A GPS module has to sit in the tail of a small seawater drone with an open view of the sky. This frame holds it; 1,000 a year.

Datum: the middle of a square opening in the deck, at the deck's top face, y aft.

- The opening is 23.2 mm square with 1.6 mm corner radii, through a 3.5 mm plate. The frame goes in from above.
- Module: 18 x 18 mm, 6 high with a 0.5 mm pin on top, fixed with foam tape. Its wires leave forward, below the deck.
- A radio receiver, 12 x 18 x 4 mm, is taped underneath.
- A stiff tail part slides forward under the deck and must lock the frame. It has two V-shaped tongues along y. Each spans heights -7 to -4 at x ±11.6 and narrows at 45 degrees to heights -5.8 to -5.2 at x ±10.4.
- No screws of its own: the deck beside the opening is only 4.9 mm wide.

Stiff printed lugs cannot fold through an opening, so this frame never asks them to. It drops in from above until two 2 mm lugs, which reach 2.1 mm past the opening's edges, lie on the deck. The tongues then enter grooves in its sides and stop it from lifting.

It is a 22.8 mm square PETG print, with 0.2 mm of play a side in the deck. The grooves have play at their tips and upper flanks but none on the lower ones, so that these draw the tail part up against the deck.

The pocket is 18.2 mm square. Its floor lies 5.3 mm below the deck. On 0.5 mm foam tape, that puts the module's face 1.2 above the deck and 0.8 below the rim, with its pin still 0.3 below the rim. The floor is 2.5 mm thick and flat underneath for the receiver. A 6 mm wide window at the front lets the wires out.

It prints upside down on its rim, so the lugs' seats face up and need no support; the pocket's floor is an 18 mm bridge.

The model, in OpenSCAD:

```openscad
// GPS frame. Drops into the plate's square until its two lugs lie on the deck. The tail mount's tongues lock it there from below.

$fn = 96;

PRINTED_PLAY = 0.2;
PLATE_T = 3.5;
GPS_POCKET = 23.2;
GPS_CORNER = 1.6;
GPS_SIZE = 18;
GPS_H = 6;
GPS_TOP = 0.7;  // the module's face above the deck, without the 0.5 of tape under it
POCKET_TOP = 2;
POCKET_FLOOR = -7.8;
LUG_X = 13.7;
GPS_FRAME = GPS_POCKET - 2 * PRINTED_PLAY;
TONGUE_X = 10.4;  // the tail part's tongues run in this frame's grooves
TONGUE_TIP = [-5.8, -5.2];

half = GPS_FRAME / 2;
room = GPS_SIZE + PRINTED_PLAY;
floor_z = GPS_TOP - GPS_H;
chamfer = 0.5;
eps = 0.01;

// A convex outline extruded from z = 0, with its top edge chamfered and its bottom edge too if asked.
module chamfered(height, bottom = 0) {
    hull() {
        linear_extrude(height) offset(delta = -chamfer) children();
        translate([0, 0, bottom]) linear_extrude(height - chamfer - bottom) children();
    }
}

// Both lugs in one outline, rounded only at their outer corners.
module lugs() {
    x = half - 0.8;
    y = 6.4;
    hull() {
        offset(r = 3) offset(delta = -3)
            polygon([
                [x, -y], [LUG_X, -2.2], [LUG_X, 2.2], [x, y],
                [-x, y], [-LUG_X, 2.2], [-LUG_X, -2.2], [-x, -y]
            ]);
        square([2 * x, 2 * y], center = true);
    }
}

// Two vees along y. With play they are the grooves, which keep the lower flanks.
module tongues(play = 0) {
    tip = TONGUE_X - play;
    root = GPS_POCKET / 2;
    low = TONGUE_TIP[0] + play;
    high = TONGUE_TIP[1] + play / 2;
    for (side = [0, 1])
        mirror([side, 0, 0])
            rotate([90, 0, 0])
                linear_extrude(GPS_FRAME + 2 * eps, center = true)
                    polygon([[tip, low], [root, low - root + tip], [root, high + root - tip], [tip, high]]);
}

difference() {
    union() {
        translate([0, 0, POCKET_FLOOR])
            chamfered(POCKET_TOP - POCKET_FLOOR, bottom = chamfer)
                offset(r = GPS_CORNER) square(GPS_FRAME - 2 * GPS_CORNER, center = true);
        chamfered(POCKET_TOP) lugs();
    }
    translate([-room / 2, -room / 2, floor_z])
        cube([room, room, POCKET_TOP - floor_z + eps]);
    // window for its wires
    translate([-3, -half - eps, floor_z])
        cube([6, half - room / 2 + 2 * eps, -PLATE_T - floor_z]);
    tongues(PRINTED_PLAY);
}
```
